Inside each piston of a flugelhorn valve, a passage carries the air straight on when the valve is at rest. It is built from two pieces that meet inside the piston; this is the piece on the higher side.

- The piston is a tube, 16.97 mm outside when ground and 15.8 mm inside.
- Taking the lower mouth's axis as height 0, this piece's mouth is at +5 on the opposite side, both at 8.5 mm radius.
- The next passage, 11 mm outside, turns near the axis at height 12.6.
- A plug in the piston's foot reaches up to -7.
- The tubes on either side of the valve have a 10.5 mm bore, which should carry on with as little step as possible.
- It is fixed in with heat, airtight at 0.2 bar, and nothing may stand out of the ground piston.
- Three per horn, 1,200 a year.

A straight passage between the mouths would cross the axis at 2.5 mm, only 10.1 mm below the next one, and two 11 mm tubes need at least 11 mm. The passage therefore dips and turns on the axis at -1. Its lowest corner then lies at about -6.7, just above the plug.

That makes this leg climb at 35° and the whole bend 42°. Bending or balling out so short a tube is awkward, so each leg is a straight piece of thin C260 brass tube, cut with a 21° mitre where it meets its partner.

The tube is 11 mm outside with a 0.3 mm wall. Its 10.4 mm bore is only 0.1 mm under that of the neighbouring tubes. They lie level, though, and this leg meets them at 35°, so its mouth is an oval 12.7 mm high (10.4 / cos 35°). That leaves a step of about 1.1 mm above and below their bore, which is the price of the dip. The mouth is milled round to 16.9 mm diameter, just below the piston's finished face, so the braze over its end can be ground flush with the piston.

CAD program (OpenSCAD, mm):

```openscad
// High through liner.

$fn = 96;

STEP = 5;
CASING_BORE = 17;
PISTON_D = CASING_BORE - 0.03;
PISTON_TOP = 42;
LINER_D = 11;
LINER_WALL = 0.3;
LINER_END_D = 16.9;
TURN = [0, 0, -1];  // where the passage turns

// the mouths of the high and low through ports
high = [-CASING_BORE / 2, 0, STEP];
low = [CASING_BORE / 2, 0, 0];

function unit(v) = v / norm(v);

// Turns the z axis of its children to direction v.
module along(v) {
    rotate([0, acos(v.z / norm(v)), atan2(v.y, v.x)])
        children();
}

module tube() {
    linear_extrude(height = 2 * PISTON_D, center = true)
        difference() {
            circle(d = LINER_D);
            circle(r = LINER_D / 2 - LINER_WALL);
        }
}

module mouth_side() {
    translate([-2 * PISTON_D, -2 * PISTON_D, 0])
        cube([4 * PISTON_D, 4 * PISTON_D, 2 * PISTON_D]);
}

module piston() {
    cylinder(d = LINER_END_D, h = 2 * PISTON_TOP, center = true);
}

module liner(turn, mouth, other) {
    intersection() {
        translate(turn)
            along(mouth - turn)
                tube();
        // mitre
        translate(turn)
            along(unit(mouth - turn) - unit(other - turn))
                mouth_side();
        piston();  // the braze over its end is ground with the piston
    }
}

liner(TURN, high, low);
```
